Three bimetal strips in a motor starter's overload relay must be able, together or singly, to pull one latch blade to the left with about 1 N, through a part that slides in 1.5 mm high slots in the case. From the middle strip and the lid behind, the strips stand at -14, 0 and +14 mm, each 1 mm thick and reaching from 8 to 15 mm forward; the blade's right face is at +32.8 mm, 4 to 11 mm forward, and an M2 × 6 calibrating screw must bear on it 7.5 mm forward and 0.4 mm below the slots' mid-height, adjustable from the right. Travel is 4.5 mm left and 1 mm right, ended by walls at -22.3 and +44.5 mm, with the front wall 18 mm from the lid; strips reach about 120 °C, one may stay cold, and 50,000 sets are built a year.

Any strip must be able to trip the latch alone, so the slide is a flat comb, 61.35 × 17.5 × 1.2 mm. Each strip pushes the left edge of a 6.6 mm wide slot. The space behind it lets the comb travel its 4.5 mm past a strip that has stayed cold.

The slots open toward the lid, so the strips can be fitted from behind. They leave a spine 2.25 mm wide along the front. The screw pulls about 9 mm off the spine's middle, which gives 1 × 9 / (1.2 × 2.25² / 6) = 9 MPa.

The last tooth thickens to a block of 5 × 4.2 mm round the M2 hole. Its 4.5 mm of thread leaves 1.5 mm of the screw standing out to meet the blade.

Glass-filled PBT insulates between phases and takes up little moisture, so the distance from strips to screw, and with it the setting, stays put. The comb is injection moulded through its spine, and the thread is tapped afterwards.

CAD program (CadQuery, mm):

```python
"""Trip slide. A comb: any one strip moves it toward -x, and the calibrating screw in its last tooth draws the latch blade along.

Origin: 2.6 left of the middle strip, at the lid, level with the comb's underside; forward is -y.
"""

import cadquery as cq

CASE_X = (-22, 50)
FRONT = -20.5
WALL = 2.5
INNER = FRONT + WALL
RELAY_PITCH = 14
BAY_W = 12
RELAY_POLES = (-RELAY_PITCH, 0, RELAY_PITCH)
DIAL_Y = -7.5
STRIP_X = 2.6
STRIP_Y = -11.5
STRIP_W = 7
STRIP_T = 1
SLIDE_Z, SLIDE_T, SLIDE_TRAVEL = 4.9, 1.2, (-1, 4.5)  # idle at -5 C: -0.9; tripping at 55 C: up to 4.2
TRIM_Z, TRIM_L, TRIM_OUT = 5.1, 6, 1.5  # calibrating screw M2
BLADE_X = 35.1
BLADE_W = 7
BLADE_T = 0.6


def pm(half, middle=0):
    return middle - half, middle + half


def box(x, y, z):
    return cq.Workplane("XY", origin=(x[0], y[0], z[0])).box(x[1] - x[0], y[1] - y[0], z[1] - z[0], centered=False)


tapped = True

back, ahead = SLIDE_TRAVEL
slide = box((RELAY_POLES[0] - BAY_W / 2 + 0.3 + ahead, CASE_X[1] - WALL - 0.35 + back), (INNER + 0.25, -0.25), (0, SLIDE_T))
for x in RELAY_POLES:
    slide = slide.cut(
        box((x + STRIP_X - STRIP_T / 2, x + STRIP_X + ahead - back + 0.6), (STRIP_Y - STRIP_W / 2 - 0.5, 0), (0, SLIDE_T))
    )
tip, axis = BLADE_X + BLADE_T / 2, TRIM_Z - SLIDE_Z
slide = (
    slide.cut(box((BLADE_X - 5.5, CASE_X[1]), (DIAL_Y - BLADE_W / 2 - 0.5, 0), (0, SLIDE_T)))
    .union(box((tip + TRIM_OUT, tip + TRIM_L), (INNER + 1, -0.25), (0, SLIDE_T)))
    .union(box((tip + TRIM_OUT, tip + TRIM_L), pm(2.5, DIAL_Y), pm(2.1, axis)))
)
if tapped:
    slide = slide.cut(cq.Workplane("YZ", origin=(tip, DIAL_Y, axis)).circle(2 / 2).extrude(TRIM_L))

result = slide
```
